A bronze roller, 16 mm in the bore and 5.9 mm wide, guides the folding link of a bus ramp in a slotted lug, and it needs an axle fixed to the link's 6 mm steel end plate, in an 18.2 mm hole. Outward from that plate's face come a 1 mm thrust washer with a 22 mm bore, the 6 mm lug from 1.4 to 7.4 mm, and a 1 mm plastic washer, which is held by a screw with an M10 × 1 thread, 11.5 mm long; the stack needs about 1 mm of side play. The roller brings up to about 4.1 kN, 4.4 mm from the face, and the barrier behind leaves no room for a nut. Grit and salt water get in. Production is 1600 a year.

There is no room for a nut behind the plate, so the axle is welded in and carries its own thread. It is turned from S355, bored through, then tapped and plated after welding so that the heat spoils neither the thread nor the zinc.

An 18 mm plug fills the plate's thickness, bevelled 2 mm for a flush weld. A collar 21.8 mm wide and 0.8 mm thick seats it square and centres the thrust washer.

The barrel is 15.9 mm in diameter, a running fit in the roller. It ends 9 mm from the plate. The washers and lug add up to 8 mm, so the screw can be tightened on the barrel's end and 1 mm of play remains. That is 0.2 mm more than the collar's thickness: with all the play at the plate, a loose thrust washer could slide off the collar. It would not jam, since collar, washers and lug add up to 8.8 mm, but it would run off centre. The washer is therefore glued to the plate's face with epoxy, centred on the collar, after plating and before any grease goes on. A glue film of 0.1 mm leaves 0.9 mm of play.

At the collar the load bends the tube with 4.1 kN × 3.6 mm = 15 N m, or 44 MPa. The whole part is 15 mm long, so the 11.5 mm screw never reaches the back.

CAD program (CadQuery, mm):

```python
"""Sleeve."""

import cadquery as cq

PLATE = 6
INNER = 432
OUTER = INNER + PLATE
SPACER = 2
STIFFENER = 8
LIFT_T = 6
LUG_T = 6
WASHER = 1
SIDE_PLAY = 0.3
LIFT_Y = OUTER + WASHER + SIDE_PLAY
LINK_Y = LIFT_Y + LIFT_T + WASHER + SIDE_PLAY
LUG_Y = OUTER + SPACER + STIFFENER
BARREL = 16
END_PLAY = 2 * SIDE_PLAY
FIT = 0.1
BREAK = 0.5
PLUG_D, COLLAR_D, COLLAR_T = 18, 21.8, 0.8  # the collar seats the sleeve square and flush for welding; the thrust washer is glued to the plate around it
SLEEVE_L = LUG_Y + LUG_T + WASHER + END_PLAY - LINK_Y
THREAD = 10
WELD_BEVEL = 2


def turned(*profile):
    """Round piece about z, from its (radius, z) corners."""
    return cq.Workplane("XZ").polyline(profile).close().revolve(360, (0, 0, 0), (0, 1, 0))


def plug(bore=0):
    """Corners of the end that is welded into the link's end plate, under z = 0, and of its collar."""
    r, collar = PLUG_D / 2, COLLAR_D / 2
    return [(bore / 2, -LIFT_T), (r - WELD_BEVEL, -LIFT_T), (r, WELD_BEVEL - LIFT_T), (r, 0), (collar, 0), (collar, COLLAR_T)]


r = (BARREL - FIT) / 2

result = turned(*plug(THREAD), (r, COLLAR_T), (r, SLEEVE_L - BREAK), (r - BREAK, SLEEVE_L), (THREAD / 2, SLEEVE_L))
```
